This plate closes the outside of a robot's track frame and holds the outer ends of its axles, in mud and grit; 200 are needed a year. From mid-frame at end-axle height, y towards the sprocket, it takes M6 axles at (127, 0), (0, −30.5) and (±50.8, −30.5), an 8 mm hexagon slider at (−127, 0) that moves ±2.5 along y and strikes its stop with 850 N, M4 spacers at (±78, ±31) and (±25.4, −15), a 6 x 8 mm post at (−34.5, 0), and a cover over y ±72, z −10.5 to 37, on M4 at (±101, 13). A spanner must reach an 8 mm nut at (−25, 0); the belt's ribs pass at z ±44 and at radius 44 round both end axles (44.7 at the plate's inner face, since their ends slope), and the sprocket's rim, radius 50.5, ends 8 mm inboard of the plate.

Many holes in one plane and a blow along that plane suit a flat sheet: 5052-H32, 2 mm, laser cut, bent and powder coated.

The outline is 338 x 84 mm with half-round ends of 42 mm radius, 2 mm inside the ribs' tips. When a blow drives the slider 2.5 mm in to its stop, the ribs round that end come in with it, and 44.7 − 2.5 − 42 = 0.2 mm is left at the plate's inner face; a rubber rib that still touches gives way. Along the top and bottom, lips turn inward. They stiffen the plate and back the ribs if the belt is pushed in towards the axles. They reach 7 mm in from its inner face, which leaves 1 mm to the sprocket's rim.

The slider's slot has pointed ends that fit the hexagon, so the blow lands on two flats: 850 / (8 x 2) = 53 MPa, against a yield of 193. The slot has 0.2 mm of play on the hexagon, and the axles' holes as much on M6. Powder, at 0.06 to 0.1 mm a side, would take up most or all of it, so the slot and these holes must be masked for coating. So must the cover's two 5.4 mm holes, since the shanks of their clinch nuts fill them.

A hatch of 132 x 34 mm lets the spanner in and the mud out, and the cover hides it. One corner of the hatch stays filled as a tab, because the post needs sheet all round its slot.

The part in FreeCAD (millimetres):

```python
"""Outer plate, drawn flat: X is the brief's y, Y is its z, and Z points outward from the plate's inner face."""

import FreeCAD as App
import Part
from FreeCAD import Vector
from math import cos, radians, sin, sqrt, tan

PITCH = 25.4
RUN_PITCHES = 10
AXLE_Y, AXLE_Z = RUN_PITCHES * PITCH / 2, 57
WHEEL_R = 50.5
ROAD_D, ROAD_PITCH = 40, 50.8
ROAD_Z = AXLE_Z - WHEEL_R + ROAD_D / 2
CLEAR = {2.5: 2.9, 3: 3.4, 4: 4.5, 5: 5.5, 6: 6.2}
CLINCH = {4: 5.4, 5: 6.4}  # holes of the clinch nuts
PLATE_T = 2
PLATE_R = 42
LIP_W = 9
LIP_RELIEF = 2
WHEELS = [(AXLE_Y, 0), (-AXLE_Y, 0), *[(k * ROAD_PITCH, ROAD_Z - AXLE_Z) for k in (1, 0, -1)]]
CORNER_Y, CORNER_Z = 78, 31
CORNER_SPACERS = [(s * CORNER_Y, t * CORNER_Z) for s in (-1, 1) for t in (-1, 1)]
HULL_SPACERS = [(s * ROAD_PITCH / 2, -15) for s in (-1, 1)]
IDLER_TRAVEL = 2.5  # of the idler's axle, each way from where the track holds it
EAR_Y = 101
EAR_Z = 13
HATCH, HATCH_TAB, WINDOW_R = (132, 34), (-27, 8), 3  # the tab holds the jack post
SLIDER_AF = 8
SLIDER_PLAY = 0.2
YOKE_L = 58
YOKE_Y = YOKE_L - AXLE_Y
SPRING_L = 30
GUIDE_FLANGE_T = 1.5
POST_T = 6
TENON_H = 8
POST_PLAY = 0.3
POST_Y = YOKE_Y + SPRING_L + GUIDE_FLANGE_T + POST_T


def holes(places, d):
    return [Part.makeCylinder(d / 2, PLATE_T, Vector(x, y, 0)) for x, y in places]


def plate_web():
    """The plate's flat, with the holes for the spacers and the post; it ends where the lips' bends begin."""
    bend_y = PLATE_R - 2 * PLATE_T
    relief_r = LIP_RELIEF / 2
    relief_y = bend_y - LIP_RELIEF + relief_r  # centre of the relief's round end
    relief_x = AXLE_Y + LIP_RELIEF
    end_y = sqrt(PLATE_R**2 - LIP_RELIEF**2)
    edges = []
    for s in (1, -1):
        a, b, c, d, e, f, g, h, i, j, k, m = [
            Vector(s * x, s * y, 0)
            for x, y in [
                (AXLE_Y, -bend_y),
                (AXLE_Y, -relief_y),
                (AXLE_Y + relief_r, -relief_y + relief_r),
                (relief_x, -relief_y),
                (relief_x, -end_y),
                (AXLE_Y + PLATE_R, 0),
                (relief_x, end_y),
                (relief_x, relief_y),
                (AXLE_Y + relief_r, relief_y - relief_r),
                (AXLE_Y, relief_y),
                (AXLE_Y, bend_y),
                (-AXLE_Y, bend_y),
            ]
        ]
        edges += [
            Part.LineSegment(a, b).toShape(),
            Part.Arc(b, c, d).toShape(),
            Part.LineSegment(d, e).toShape(),
            Part.Arc(e, f, g).toShape(),
            Part.LineSegment(g, h).toShape(),
            Part.Arc(h, i, j).toShape(),
            Part.LineSegment(j, k).toShape(),
            Part.LineSegment(k, m).toShape(),
        ]
    web = Part.Face(Part.Wire(edges)).extrude(Vector(0, 0, PLATE_T))
    post_w, post_h = POST_T + POST_PLAY, TENON_H + POST_PLAY
    post = Part.makeBox(post_w, post_h, PLATE_T, Vector(POST_Y - POST_T / 2 - post_w / 2, -post_h / 2, 0))
    return web.cut(holes(CORNER_SPACERS + HULL_SPACERS, CLEAR[4]) + [post])


def idler_slot(af):
    """The way of a hexagon that slides on its flats; each end meets two more of them."""
    side, tip = (af + SLIDER_PLAY) / 2, IDLER_TRAVEL + af / 2 / cos(radians(30))
    corner = tip - side * tan(radians(30))
    end = [(corner, -side), (tip, 0), (corner, side)]
    points = [Vector(y, z, 0) for y, z in end + [(-y, -z) for y, z in end]]
    return Part.Face(Part.makePolygon(points + points[:1])).extrude(Vector(0, 0, PLATE_T))


def outer_web():
    slot = idler_slot(SLIDER_AF).translated(Vector(*WHEELS[1], 0))
    # for the release nut's spanner, and for clearing out mud
    hatch = Part.makeBox(*HATCH, PLATE_T, Vector(-HATCH[0] / 2, EAR_Z - HATCH[1] / 2, 0))
    tab = Part.makeBox(*HATCH, PLATE_T, Vector(HATCH_TAB[0] - HATCH[0], HATCH_TAB[1] - HATCH[1], 0))
    hatch = hatch.cut(tab)
    hatch = hatch.makeFillet(WINDOW_R, [e for e in hatch.Edges if e.BoundBox.ZLength > PLATE_T / 2])
    return plate_web().cut(
        [hatch, slot]
        + holes([WHEELS[0], *WHEELS[2:]], CLEAR[6])
        + holes([(-EAR_Y, EAR_Z), (EAR_Y, EAR_Z)], CLINCH[4])
    )


def lip():
    """The upper lip that a side plate turns into the track; it stiffens the plate and backs the ribs."""
    bend_y, bend_z = PLATE_R - 2 * PLATE_T, -PLATE_T  # axis of the bend

    def at(r, angle):
        return Vector(-AXLE_Y, bend_y + r * cos(radians(angle)), bend_z + r * sin(radians(angle)))

    inner, outer = PLATE_T, 2 * PLATE_T
    low_in = Vector(-AXLE_Y, PLATE_R - PLATE_T, PLATE_T - LIP_W)
    low_out = Vector(-AXLE_Y, PLATE_R, PLATE_T - LIP_W)
    section = Part.Wire([
        Part.Arc(at(inner, 90), at(inner, 45), at(inner, 0)).toShape(),
        Part.LineSegment(at(inner, 0), low_in).toShape(),
        Part.LineSegment(low_in, low_out).toShape(),
        Part.LineSegment(low_out, at(outer, 0)).toShape(),
        Part.Arc(at(outer, 0), at(outer, 45), at(outer, 90)).toShape(),
        Part.LineSegment(at(outer, 90), at(inner, 90)).toShape(),
    ])
    return Part.Face(section).extrude(Vector(2 * AXLE_Y, 0, 0))


upper_lip = lip()
lower_lip = upper_lip.rotated(Vector(0, 0, 0), Vector(0, 0, 1), 180)
plate = outer_web().fuse([upper_lip, lower_lip]).removeSplitter()

result = plate
Part.show(result)
```
